- Holds the two upper headlamps of a pipe inspection camera; 200 a year.
- Datum: the camera's pan axis, seen from the front; x sideways, z up.
- Each lamp is a 3 W LED on a 20 mm star, 1.6 thick, with a reflector 22.6 across and 14.4 high. A 28 × 3 mm glass seals on a 1.5 mm O-ring. The wires pass a notch 9 mm from the star's middle.
- Behind is a flat mounting yoke. M3 screws come through it at (0, 92) and (±47, 80), and wires at (±24, 86), each inside an O-ring of 8 mm bore.
- In front, a screwed plate presses on both glasses.
- The camera head turns below and sweeps a radius of 62 mm.
- Under 5 m of sewage; knocks from pipe joints.

The head turns under the lamps, so the housing follows it: a crescent of 92 mm mean radius and 46 mm width. Its lowest ears stay 67 mm from the pan axis, 5 mm clear of the sweep.

It is milled from solid 6061-T6, so the only joints to seal are glasses and wire holes. The lamps stand 66 mm apart, each 9 mm outboard of its wire hole. Each room is 23 mm across, under a glass seat 28.6 wide and 4.15 deep, which leaves 1.15 mm for the squeezed O-ring.

The body is 34 mm deep, with 13.9 mm of metal behind each star. Heat crosses it easily: 3 W × 0.0139 / (167 × 0.000314) = 0.8 K.

Seven M2.5 threads hold the front plate. Four are in small ears outside the lamps. Three M3 threads at the back meet the yoke's screws.

CAD program (CadQuery, mm):

```python
"""Lamp housing."""

import math
import cadquery as cq

BOTH = (1, -1)
PITCH = {2: 0.4, 2.5: 0.45, 3: 0.5, 4: 0.7, 5: 0.8, 6: 1, 8: 1.25}  # ISO 261
GROOVE = {2: (2.7, 1.5), 1.5: (2.1, 1.15)}  # O-ring cord: width and depth of its groove


def paired(*spots):
    """Each spot and its mirror image in the first coordinate."""
    return [(side * u, v) for u, v in spots for side in (BOTH if u else (1,))]


def polar(r, degrees, centre=(0, 0)):
    return centre[0] + r * math.cos(math.radians(degrees)), centre[1] + r * math.sin(math.radians(degrees))


YOKE_Y = -19
CRESCENT_R, CRESCENT_W, CRESCENT_HALF, LAMP_EAR_R, LAMP_FILLET = 92, 46, 21, 4.5, 5.5
LAMPS = [polar(CRESCENT_R, 90 - side * CRESCENT_HALF) for side in BOTH]
LAMP_EARS = paired((57.7, 85.5), (34, 63.5))
LAMP_SCREWS = LAMP_EARS + paired((19, 110), (0, 74))
LAMP_Y = -53
LAMP_WINDOW = 23
LAMP_FIXINGS = paired((0, 92), (47, 80))
GLASS = (28, 3)
REFLECTOR = (22.6, 14.4)
STAR = (20, 1.6)
WIRE_HOLE = 4
WIRE_ASIDE = 9  # the wires come up through a notch in the star's rim
GLASS_SEAT = (GLASS[0] + 0.6, GLASS[1] + GROOVE[1.5][1])
GLASS_LEAD_IN = 0.3
LAMP_DEPTH = GLASS_SEAT[1] + REFLECTOR[1] + STAR[1]
LAMP_WIRES = [(x - math.copysign(WIRE_ASIDE, x), z) for x, z in LAMPS]


def ear_root(lamp, ear, degrees):
    """Start, middle and end of the fillet from the crescent's round end to an ear."""
    x, z = polar(CRESCENT_W / 2 + LAMP_FILLET, degrees, lamp)
    start = polar(CRESCENT_W / 2, degrees, lamp)
    share = LAMP_EAR_R / (LAMP_EAR_R + LAMP_FILLET)
    end = (ear[0] + share * (x - ear[0]), ear[1] + share * (z - ear[1]))
    u, v = (start[0] + end[0]) / 2 - x, (start[1] + end[1]) / 2 - z
    scale = LAMP_FILLET / math.hypot(u, v)
    return [start, (x + scale * u, z + scale * v), end]


def crescent():
    """The outline as a chain of arcs: a start, then the middle and end of each arc."""
    lamp, r = LAMPS[0], CRESCENT_W / 2
    angle = 90 - CRESCENT_HALF
    last = angle - 180
    right = [polar(r, angle, lamp)]
    for ear in LAMP_EARS[::2]:
        away = math.dist(lamp, ear)
        heading = math.degrees(math.atan2(ear[1] - lamp[1], ear[0] - lamp[0]))
        reach = r + LAMP_FILLET
        turn = math.degrees(math.acos(
            (reach**2 + away**2 - (LAMP_EAR_R + LAMP_FILLET)**2) / (2 * reach * away)))
        right.append(polar(r, (angle + heading + turn) / 2, lamp))
        right += ear_root(lamp, ear, heading + turn)
        right.append(polar(LAMP_EAR_R, heading, ear))
        right += reversed(ear_root(lamp, ear, heading - turn))
        angle = heading - turn
    right += [polar(r, (angle + last) / 2, lamp), polar(r, last, lamp)]
    left = [(-x, z) for x, z in reversed(right)]
    return [*right, (0, CRESCENT_R - r), *left, (0, CRESCENT_R + r), right[0]]


def tapped(d, depth):
    """Cutter for a tapped hole and its pilot drill, going down from the origin."""
    pilot = d - PITCH[d]
    deep = depth + 1.8 * PITCH[d]
    return (
        cq.Workplane("XZ")
        .polyline([(0, 0), (d / 2, 0), (d / 2, -depth), (pilot / 2, -depth),
                   (pilot / 2, -deep), (0, -deep - 0.3 * pilot)])
        .close()
        .revolve(360, (0, 0), (0, 1))
        .val()
    )


front = cq.Workplane("XZ", origin=(0, LAMP_Y, 0))
back = cq.Workplane(cq.Plane(origin=(0, YOKE_Y, 0), xDir=(-1, 0, 0), normal=(0, 1, 0)))
plate_screw = tapped(2.5, 6)
fixing = tapped(3, 7)

outline = crescent()
profile = cq.Workplane("XZ", origin=(0, YOKE_Y, 0)).moveTo(*outline[0])
for middle, end in zip(outline[1::2], outline[2::2]):
    profile = profile.threePointArc(middle, end)
housing = profile.close().extrude(YOKE_Y - LAMP_Y)

# glass seats and lamp rooms
housing = (
    housing.copyWorkplane(front)
    .pushPoints(LAMPS)
    .cboreHole(LAMP_WINDOW, *GLASS_SEAT, LAMP_DEPTH)
    .faces("<Y")
    .edges("%CIRCLE")
    .filter(lambda e: abs(e.radius() - GLASS_SEAT[0] / 2) < 1e-3)
    .chamfer(GLASS_LEAD_IN)
)

# plate screws
housing = (
    housing.copyWorkplane(front)
    .pushPoints(LAMP_SCREWS)
    .cutEach(lambda loc: plate_screw.moved(loc), True)
)

# wires
housing = housing.copyWorkplane(back).pushPoints(LAMP_WIRES).hole(WIRE_HOLE)

# fixings
housing = (
    housing.copyWorkplane(back)
    .pushPoints(LAMP_FIXINGS)
    .cutEach(lambda loc: fixing.moved(loc), True)
)

result = housing
```
